Along the rear edge of an X-ray table, a beam carries the rollers on which the tabletop runs, and in the worst case the whole 230 kg patient sits over it. Datums are the middle of its length and the rollers' axis. Six roller studs, with a 10 mm shank over the first 11 mm and M10 x 1 thread beyond, 23 mm long in all, stand at ±235, ±620 and ±1,000 mm; cross members 2,132 mm apart over their outer faces hold it from below with M8 screws at ±972 and ±1,044 mm. A folded steel trough lies along its underside, 23 mm below the axis, and shares the bending; the detector passes 6 mm under the trough, so the loaded beam must sag less than that. The moving track and the tabletop's outer edge leave 32 mm of width, the tabletop passes 27.5 mm above the axis over a 2 mm lid, and three M6 countersunk screws at -33, -13 and +7 mm must be driven through the beam from outside. We need 250 a year.

Width and height are nearly given, so a solid section uses the room best. I take S355 flat bar of 30 x 45 mm, sawn to 2,132 mm. The 30 mm thickness holds the whole 23 mm roller stud, so no nut stands out at the back.

With 2,300 N at mid-span and supports 2,020 mm apart, the moment is 1.16 kN m. At the 15 mm access holes the bar alone would see about 119 MPa and sag some 8 mm. With the detector 6 mm below, the sag alone rules that out. That is why the bar is welded to the trough, and all holes are drilled and reamed in a jig afterwards, so that the welding cannot shift the roller line. The trough is a channel of 3 mm sheet, 57 mm high with flanges of 114 and 63 mm. It raises the second moment of area from 228,000 to some 630,000 mm⁴, and the sag falls to about 3 mm.

The three access holes are 15 mm, enough for the 13.4 mm heads. They lie at mid-height, where they take little from the bending strength. M8 threads from below meet the cross members.

The part in build123d (millimetres):

```python
"""Rear bar."""

import math
from functools import cache, wraps
from typing import NamedTuple
from build123d import *

X, Y, Z = Vector(1, 0, 0), Vector(0, 1, 0), Vector(0, 0, 1)
ADD = Mode.ADD
CUT = Mode.SUBTRACT
SIDES = (-1, 1)
STEEL = "structural steel S355"
PITCH = {3: 0.5, 4: 0.7, 5: 0.8, 6: 1, 8: 1.25, 10: 1.5, 12: 1.75, 16: 2}  # ISO metric coarse
BUTTON = "ISO7380"
SUNK = "ISO10642"


def frame(at, z=Z, x=None):
    """A place whose z points along z."""
    z = Vector(z).normalized()
    return Location(Plane(Vector(at), Vector(x) if x is not None else (Y if abs(z.X) > 0.9 else X - z * z.X), z))


def moved(place, point):
    return (place * Pos(point)).position


def aimed(place, way):
    return moved(place, way) - place.position


def outline(corners):
    """A closed figure through (u, v) or (u, v, corner radius)."""
    ends = []
    for k, corner in enumerate(corners):
        a, b, c = (Vector(*p[:2]) for p in (corners[k - 1], corner, corners[(k + 1) % len(corners)]))
        radius = corner[2] if len(corner) > 2 else 0
        if not radius:
            ends.append((b,))
            continue
        u, v = (a - b).normalized(), (c - b).normalized()
        half = math.acos(u.dot(v)) / 2
        run = radius / math.tan(half)
        ends.append((b + u * run, b + (u + v).normalized() * (radius / math.sin(half) - radius), b + v * run))
    edges = []
    for before, here in zip(ends[-1:] + ends, ends):
        if (here[0] - before[-1]).length > 1e-5:
            edges.append(Edge.make_line(before[-1], here[0]))
        if len(here) == 3:
            edges.append(Edge.make_three_point_arc(*here))
    return Face(Wire(edges))


def block(x, y, z, mode=ADD):
    with Locations((sum(x) / 2, sum(y) / 2, sum(z) / 2)):
        Box(*(abs(b - a) for a, b in (x, y, z)), mode=mode)


def rods(points, way, diameter, length, mode=ADD):
    with Locations(*[frame(p, way) for p in points]):
        Cylinder(diameter / 2, length, align=(Align.CENTER, Align.CENTER, Align.MIN), mode=mode)


def holes(points, way, diameter, depth):
    rods(points, way, diameter, depth, CUT)


def revolved(profile, points=((0, 0, 0),), way=Z, mode=ADD):
    """A profile of (radius, height) turned about way, at each of the points."""
    body = Solid.revolve(Plane.XZ * outline(profile), 360, Axis.Z)
    add([frame(p, way) * body for p in points], mode=mode)


class Screws(NamedTuple):
    """A set of like screws: where their heads bear, and the way that they point."""
    kind: str
    d: int
    length: int
    way: Vector
    heads: list

    def at(self, *places):
        return self._replace(way=aimed(places[0], self.way), heads=[moved(place, p) for place in places for p in self.heads])


def tap_blind(*sets):
    for s in sets:
        pitch = PITCH[s.d]
        core, deep = round(s.d - pitch + 0.01, 1) / 2, s.length + math.ceil(2 * pitch)
        floor = deep + math.ceil(2 * pitch)
        revolved([(0, 0), (s.d / 2, 0), (s.d / 2, deep), (core, deep), (core, floor), (0, floor + 0.6 * core)], s.heads, s.way, CUT)


PIECES = {}


def piece(name, entry, laid_out):
    """Gives a function its name in the parts list. A piece that is laid out on the stations gets its origin at its middle."""
    def register(build):
        @cache
        @wraps(build)
        def make():
            part = build()
            make.home = Vector(*(round(v) for v in part.bounding_box().center())) if laid_out else Vector()
            with BuildPart() as centred:
                add(Pos(-make.home) * part, clean=False)
            PIECES[name] = {key: value(make.home) if callable(value) else value for key, value in entry.items()}
            return centred.part
        make.title = name
        return make
    return register


def made(name, material, finish, laid_out=True, **words):
    return piece(name, {"folder": name.lower().replace(" ", "_"), "material": material, "finish": finish, **words}, laid_out)


MEMBER_Y, MEMBER_Z, BAR_X, BAR_Z = (955, 1066), (412, 424), (370, 400), (427, 472)
ROLLER_Z = 450
ROLLER_SEAT = 10
ROLLER_STATIONS = (-1000, -620, -235, 235, 620, 1000)
BAR_SCREWS = Screws(BUTTON, 8, 35, Z, [(i * sum(BAR_X) / 2, j * y, MEMBER_Z[0]) for i in SIDES for j in SIDES for y in (972, 1044)])
TRACK_X = (355, 368)
BRACKET_SCREWS = Screws(SUNK, 6, 16, X, [(-TRACK_X[0], y, ROLLER_Z) for y in (-33, -13, 7)])


def side_bar():
    block(BAR_X, (-MEMBER_Y[1], MEMBER_Y[1]), BAR_Z)
    holes([(BAR_X[0], y, ROLLER_Z) for y in ROLLER_STATIONS], X, ROLLER_SEAT, 30)  # H7 for the rollers' shanks, then M10 x 1
    tap_blind(BAR_SCREWS)


@made("Rear bar", STEEL, "#b4b7c2 paint")
def make_rear_bar():
    with BuildPart() as p:
        side_bar()
        mirror(about=Plane.YZ, mode=Mode.REPLACE)
        holes(BRACKET_SCREWS.heads, -X, 15, 50)  # the nut bracket's screws go in through these
    return p.part


result = make_rear_bar()
```
